Turning this sleeve by hand draws a latch shaft in. Its first 150°, counter-clockwise seen from the front, must move a 3 mm cross pin 6 mm rearward, and back again on closing against a gasket that builds up to 300 N; the gasket must not turn it back when shut. A further 90° carries the pin round. Zero is the pin's latched position, rearward positive. The pin, 14 long, crosses a 6.95 mm stem whose front is at −2.6, with a 5.4 mm spring pushing it from −11. Around the sleeve is a fixed bore of 11.55 from −1.6 to a floor at 9.1, slotted to keep the pin from turning in the first 150°. A housing step at −2.6, from 13.1 to 14.7 across, must take forward shocks, and in front of it a 10 × 1.5 O-ring seals. The drive socket has five of six splines (about 10 outside, 7.8 root, 2.4 wide); the missing one stands 60° counter-clockwise from the latched pin, seen from the front. Its mouth is at −5.9 to −8.7 and its floor, which can give 0.2 forward, never behind −12.1. Torque reaches 3 N m. Rain gets to the front. 20,000 a year, no grinding.

An even helix of 6 mm in 150° has a 26° lead at the mean radius of 4.6, and greased steel at friction 0.15 holds only below about 8.5°. So the track starts with 15° flat, blends over 50°, then climbs at 34°. The last 26° or so of closing hold themselves, and the steep part works at lower load.

Two such tracks share the pin. They would be slow to mill, so the sleeve is metal injection moulded in stainless 420 with side slides, then hardened and passivated; the front stands in the wet. The wall is about 2.1, but only about 1 between the splines, and the bores are drafted.

Drive spline, 10 mm O-ring neck and track body are one piece. The spline starts at −12, so it stays engaged by 3.3 with the farthest socket.

A collar 14.2 across, with 0.15 of play, lands on the housing step when the shaft is pushed forward: 300 N on 24 mm² is 13 MPa, and the O-ring is spared. On the thinnest door the spline meets its socket 0.05 sooner, within the socket's give.

CAD program (FreeCAD, mm):

```python
"""Cam sleeve. Z points rearward; the latched pin's axis, the brief's zero, lies at Z = 22.6."""

from math import atan2, cos, degrees, radians, sin, sqrt, tan
import FreeCAD as App
import Part
from FreeCAD import Vector

DRAFT = 1
SMALL_R = 0.5
BREAK = 0.3
GAP = 0.4
STROKE = 6
PULL = 150
DWELL, EASE = 15, 50  # degrees of the track that are flat, and that blend into its helix
PIN_D = 3
SPLINE_D = 9.8
SPLINE_ROOT = 7.6
SPLINE_W = 2.2
NECK_D = 10
GUIDE_FRONT = 21
GUIDE_FLOOR = 31.7
FOLLOWER_Z = 22.6
SLOT_W = 3.2
RETURN_FLANK = 55
CAM_FRONT, CAM_NECK, CAM_BODY, CAM_D, CAM_BORE, CAM_BORE_Z = 10.6, 16.9, 20, 11.4, 7.1, 19.7
THRUST_D, THRUST_PLAY = 14.2, 0.15  # the cam sleeve's collar, and its room to the housing step in front and the fixed bore's front end behind
SPRING_SEAT = 11.6
SPRING_BORE = 5.8
THRUST_FACE, THRUST_BACK = CAM_BODY + THRUST_PLAY, GUIDE_FRONT - THRUST_PLAY
SHUT = 90 - PULL  # where the pin lies in the cam sleeve when the latch is shut

ORIGIN, Z_AXIS = Vector(0, 0, 0), Vector(0, 0, 1)


def slope(length, angle=DRAFT):
    return length * tan(radians(angle))


def rotated(x, y, angle):
    """The point (x, y), turned about the origin by so many degrees."""
    c, s = cos(radians(angle)), sin(radians(angle))
    return x * c - y * s, x * s + y * c


def polygon(points):
    """A flat face from its corners."""
    return Part.Face(Part.makePolygon(points + [points[0]]))


def spline(start, end):
    """Six teeth less one, so that the drive socket fits in one way only; drafted toward its start."""
    profiles = []
    for z in (start, end):
        grow = -2 * slope(CAM_NECK - z, DRAFT / 2)
        half, root_r, tip_r = (SPLINE_W + grow) / 2, (SPLINE_ROOT + grow) / 2, (SPLINE_D + grow) / 2
        root, tip = sqrt(root_r**2 - half**2), sqrt(tip_r**2 - half**2)
        edges = []
        for angle, following in ((0, 60), (60, 120), (120, 180), (180, 240), (240, 360)):
            corners = [(root, -half, angle), (tip, -half, angle), (tip_r, 0, angle), (tip, half, angle),
                       (root, half, angle), (root_r, 0, (angle + following) / 2), (root, -half, following)]
            p = [Vector(*rotated(*corner), z) for corner in corners]
            edges += [
                Part.LineSegment(p[0], p[1]).toShape(),
                Part.Arc(p[1], p[2], p[3]).toShape(),
                Part.LineSegment(p[3], p[4]).toShape(),
                Part.Arc(p[4], p[5], p[6]).toShape(),
            ]
        profiles.append(Part.Wire(edges))
    return Part.makeLoft(profiles, True, True)


def turned(profile):
    """A solid of revolution about Z from (diameter, z) corners."""
    return polygon([Vector(d / 2, 0, z) for d, z in profile]).revolve(ORIGIN, Z_AXIS, 360)


def flank(r, angle):
    """Where the pin touches the track at radius r, so many degrees from shut: a flat, a parabola, then a helix."""
    run, rate = max(angle - DWELL, 0), STROKE / (PULL - DWELL - EASE / 2)
    eased = min(run, EASE)
    travel, lean = rate * (run - eased + eased**2 / (2 * EASE)), atan2(degrees(rate) * eased / EASE, r)
    x, y = rotated(r, -PIN_D / 2 * sin(lean), SHUT + angle)
    return Vector(x, y, FOLLOWER_Z + travel + PIN_D / 2 * cos(lean))


def cam_slot():
    """Its rear flank pulls the pin in; its front flank pushes it out. The shut end draws along the pin as it lies when shut, the rest toward +Y."""
    half, front, low = SLOT_W / 2, FOLLOWER_Z + PIN_D / 2 - SLOT_W, FOLLOWER_Z + STROKE + BREAK / 2
    radii = (CAM_BORE / 2 - GAP, (CAM_BORE + CAM_D) / 4, CAM_D / 2 + GAP)
    surface = Part.BSplineSurface()
    surface.approximate([[flank(r, angle) for r in radii] for angle in range(DWELL - 5, PULL + 20, 5)], 1, 3, 0, 0.002)
    track = surface.toShape().extrude(Vector(0, 0, GUIDE_FLOOR - front))

    sector = polygon([
        Vector(0, 0, 0),
        Vector(0, -SLOT_W, 0),
        Vector(CAM_D, -SLOT_W, 0),
        Vector(CAM_D, slope(CAM_D, DWELL), 0),
    ]).extrude(Vector(0, 0, GUIDE_FLOOR))
    top_start, bottom_start = Vector(0, 0, front + SLOT_W), Vector(0, 0, front)
    round_end = Part.Arc(top_start, Vector(0, -half, front + half), bottom_start).toShape()
    sides = Part.makePolygon([bottom_start, Vector(0, 2 * SLOT_W, front), Vector(0, 2 * SLOT_W, front + SLOT_W), top_start])
    flat = Part.Face(Part.Wire([round_end] + sides.Edges)).extrude(Vector(CAM_D, 0, 0))
    flat = flat.common(sector).rotated(ORIGIN, Z_AXIS, SHUT)

    end_x, end_z = -half * sin(radians(RETURN_FLANK)), low - half * cos(radians(RETURN_FLANK))
    top = low + half * sin(radians(45))
    corners = [(end_x, end_z), (end_x + slope(end_z - front, 90 - RETURN_FLANK), front), (CAM_D, front), (CAM_D, top), (0, top)]
    body = polygon([Vector(x, 0, z) for x, z in corners]).extrude(Vector(0, CAM_D, 0))
    wedge = polygon([
        Vector(0, 0, front),
        Vector(*rotated(CAM_D, 0, SHUT + DWELL), front),
        Vector(CAM_D, 0, front),
    ]).extrude(Vector(0, 0, STROKE))
    return (
        body.fuse(wedge)
        .cut(track)
        .fuse(flat)
        .fuse(Part.makeCylinder(half, CAM_D, Vector(0, 0, low), Vector(0, 1, 0)))
    )


def cam_core():
    """The cam sleeve's drafted bores for the shaft and its spring."""
    spring, shaft = 2 * slope(CAM_BORE_Z - SPRING_SEAT), 2 * slope(GUIDE_FLOOR - CAM_BORE_Z, DRAFT / 2)
    return turned([(0, SPRING_SEAT), (SPRING_BORE - spring, SPRING_SEAT), (SPRING_BORE, CAM_BORE_Z), (CAM_BORE, CAM_BORE_Z), (CAM_BORE + shaft, GUIDE_FLOOR), (0, GUIDE_FLOOR)])


# Drive plug and cam sleeve in one, shut in by the fixed bore's floor; pushed forward, its collar lands on the housing step and spares the O-ring
slot = cam_slot()
nose = turned([(0, CAM_FRONT), (SPLINE_ROOT + GAP, CAM_FRONT), (NECK_D, CAM_FRONT + SMALL_R), (NECK_D, CAM_NECK), (0, CAM_NECK)])
nose = nose.rotated(ORIGIN, Z_AXIS, 30)  # its seam lies between two teeth
cam = (
    spline(CAM_FRONT, CAM_NECK)
    .rotated(ORIGIN, Z_AXIS, SHUT)
    .common(nose)
    .fuse(turned([(0, CAM_NECK), (NECK_D, CAM_NECK), (NECK_D, CAM_BODY), (CAM_D, CAM_BODY), (CAM_D, GUIDE_FLOOR), (0, GUIDE_FLOOR)]))
    .fuse(Part.makeCylinder(THRUST_D / 2, THRUST_BACK - THRUST_FACE, Vector(0, 0, THRUST_FACE)))
    .cut(cam_core())
    .cut(slot)
    .cut(slot.rotated(ORIGIN, Z_AXIS, 180))
    .removeSplitter()
)

result = cam
Part.show(result)
```
